Design the frame-side half of a track sprocket. It takes the motor's torque, drives the track's inner edge and passes torque on to the outer half.

Datum: the frame plate's outer face, z outboard. The drive is an 11.11 mm hexagon ending at z = 23.3, with a 6 mm spigot beyond. The outer half has a 13.8 mm round foot standing at z = 25. Four ribs on it, 1.2 mm thick and 90 degrees apart, reach at least 8.6 mm from the axis. A tooth must line up with each rib.

The track has 8 mm pitch and 3 mm hinge barrels, with 20 seats a turn. Its openings for the teeth span z = 10 to 14, and it drifts 0.5 mm each way. Guide horns sweep z = 14 to 16 down to a radius of 18.7 mm.

Stall torque is 0.9 N·m, or 35 N of track pull. Dry floors; 6,000 needed a year.

The teeth sit near the frame and the joint with the outer half sits further out, so a closed dish links them. One ABS injection moulding does it all, with walls of about 1.7 mm.

The tooth ring is 2 mm thick, at z = 11 to 13. That leaves 1 mm each side, twice the track's drift. Bevelled tooth sides draw an entering link into line. The dish starts at a radius of 17.3 mm, inside the horns' sweep.

The hexagon socket is 7 mm deep and narrows slightly inward for draft. At stall, six half-flats of 3.2 x 7 mm at a lever of about 2 mm carry 900 / (6 x 2 x 22.4) = 3.3 MPa, which ABS stands easily.

A 5 mm collar receives the other half's foot. Four slots in it take the ribs with 0.1 mm of play. As 90 degrees is exactly five teeth, the rings are in step whichever way they go together.

CAD program (CadQuery, mm):

```python
"""Inner sprocket."""

import math
import cadquery as cq

PITCH = 8
KNUCKLE_R = 1.5  # of the track's hinge barrels
TEETH, TIP_D = 20, 54.6
TOOTH_SEAT_R, TOOTH_FLANK, TOOTH_TIP_R = 2.1, 38, 0.6
TOOTH_LEAD, TOOTH_LEAD_H = 0.55, 2.5  # the teeth's sides are bevelled, to draw an entering link into line
ROOT_PLAY = 0.15  # under each knuckle
SPROCKET_OUT, SPROCKET_W, RING_T = 42.5, 31.5, 2
HUB_HOLE = 11
SPROCKET_WALL = 1.7
SPROCKET_JOINT = 25  # where the halves meet
DISH_D, DISH_FLOOR_D = 34.6, 25
KEYS, KEY_T, KEY_H, KEY_PLAY = 4, 1.2, 5, 0.1  # the outer half stands in a collar of the inner one, its ribs in slots: the teeth are in step in all four ways
SPIGOT_HOLE = 6.3
HEX_AF, HEX_SOCKET = 11.11, 7  # 7/16 inch bar
DRAFT = math.tan(math.radians(1))
PITCH_R = PITCH / 2 / math.sin(math.pi / TEETH)
COUPLING_END = SPROCKET_JOINT - SPROCKET_WALL


def polar(r, degrees):
    return r * math.cos(math.radians(degrees)), r * math.sin(math.radians(degrees))


def turned(points):
    """A half section in the XZ plane, from corners (r, z) or (r, z, radius), revolved about Z."""
    corners = [p[:2] for p in points]
    sketch = cq.Sketch().polygon(corners + corners[:1])
    for p in points:
        if len(p) == 3:
            sketch = sketch.reset().vertices(cq.selectors.NearestToPointSelector((p[0], p[1], 0))).fillet(p[2])
    return cq.Workplane("XZ").placeSketch(sketch.reset()).revolve(360, (0, 0, 0), (0, 1, 0))


RING_IN = SPROCKET_OUT - SPROCKET_W
TUBE_R = HUB_HOLE / 2 + SPROCKET_WALL - 0.3  # the outer half's foot
COLLAR_TOP = SPROCKET_JOINT + KEY_H


def tooth_ring(bore):
    """Twenty teeth, the first on +x; each gap seats one knuckle."""
    seat = PITCH_R + TOOTH_SEAT_R - KNUCKLE_R - ROOT_PLAY
    along, half = polar(TOOTH_SEAT_R, 90 + TOOTH_FLANK)
    out, spread = polar(4, TOOTH_FLANK)
    gap = (
        cq.Workplane("XY", origin=(0, 0, RING_IN))
        .moveTo(seat + along, half)
        .threePointArc((seat - TOOTH_SEAT_R, 0), (seat + along, -half))
        .lineTo(seat + along + out, -half - spread)
        .lineTo(seat + along + out, half + spread)
        .close()
        .extrude(RING_T)
    )
    gaps = cq.Workplane("XY").polarArray(0, 180 / TEETH, 360, TEETH).eachpoint(lambda loc: gap.val().moved(loc))
    return (
        cq.Workplane("XY", origin=(0, 0, RING_IN))
        .circle(TIP_D / 2)
        .circle(bore / 2)
        .extrude(RING_T)
        .rotate((0, 0, 0), (0, 0, 1), 180 / TEETH)
        .cut(gaps)
        .edges("|Z")
        .filter(lambda e: math.hypot(e.Center().x, e.Center().y) > TIP_D / 2 - 0.01)
        .fillet(TOOTH_TIP_R)
    )


def tooth_bevel(z, way):
    """What comes off the teeth's side at z; way points into the ring."""
    tip = TIP_D / 2
    return turned([(tip - TOOTH_LEAD_H, z), (tip + TOOTH_LEAD_H, z), (tip + TOOTH_LEAD_H, z + 2 * way * TOOTH_LEAD)])


wall, rim, floor, hole = SPROCKET_WALL, DISH_D / 2, DISH_FLOOR_D / 2, SPIGOT_HOLE / 2
boss, mouth, collar = HEX_AF / math.sqrt(3) + 1.5, COUPLING_END - HEX_SOCKET, TUBE_R + KEY_PLAY / 2

sprocket = tooth_ring(DISH_D + 4)
for z, way in ((RING_IN, 1), (RING_IN + RING_T, -1)):
    sprocket = sprocket.cut(tooth_bevel(z, way))

# dish, boss and collar in one section
sprocket = sprocket.union(turned([
    (hole, SPROCKET_JOINT), (collar, SPROCKET_JOINT), (collar + 0.08, COLLAR_TOP - 0.3), (collar + 0.38, COLLAR_TOP),
    (collar + wall, COLLAR_TOP), (collar + wall + 0.1, SPROCKET_JOINT),
    (floor, SPROCKET_JOINT, 2), (rim, RING_IN + RING_T, 0.8), (rim + 2.5, RING_IN + RING_T), (rim + 2.5, RING_IN),
    (rim - 1.1, RING_IN, 2), (floor - 1.2, COUPLING_END, 0.8), (boss + 0.15, COUPLING_END, 0.5), (boss, mouth), (hole, mouth)]))

socket = (
    cq.Workplane("XY", origin=(0, 0, mouth))
    .polygon(6, (HEX_AF + 0.25) * 2 / math.sqrt(3))
    .workplane(offset=HEX_SOCKET)
    .polygon(6, (HEX_AF + 0.1) * 2 / math.sqrt(3))
    .loft()
)
sprocket = sprocket.cut(socket)

# slots for the outer half's ribs, with their lead-in
half, grow = (KEY_T + KEY_PLAY) / 2, DRAFT / 2 * KEY_H
slot = (
    cq.Workplane("YZ")
    .polyline([(-half, SPROCKET_JOINT), (half, SPROCKET_JOINT), (half + grow, COLLAR_TOP), (-half - grow, COLLAR_TOP)])
    .close()
    .extrude(floor - 2)
    .polyline([(0, COLLAR_TOP - KEY_T), (KEY_T, COLLAR_TOP), (-KEY_T, COLLAR_TOP)])
    .close()
    .extrude(floor - 2)
)
slots = cq.Workplane("XY").polarArray(0, 0, 360, KEYS).eachpoint(lambda loc: slot.val().moved(loc))

result = sprocket.cut(slots)
```
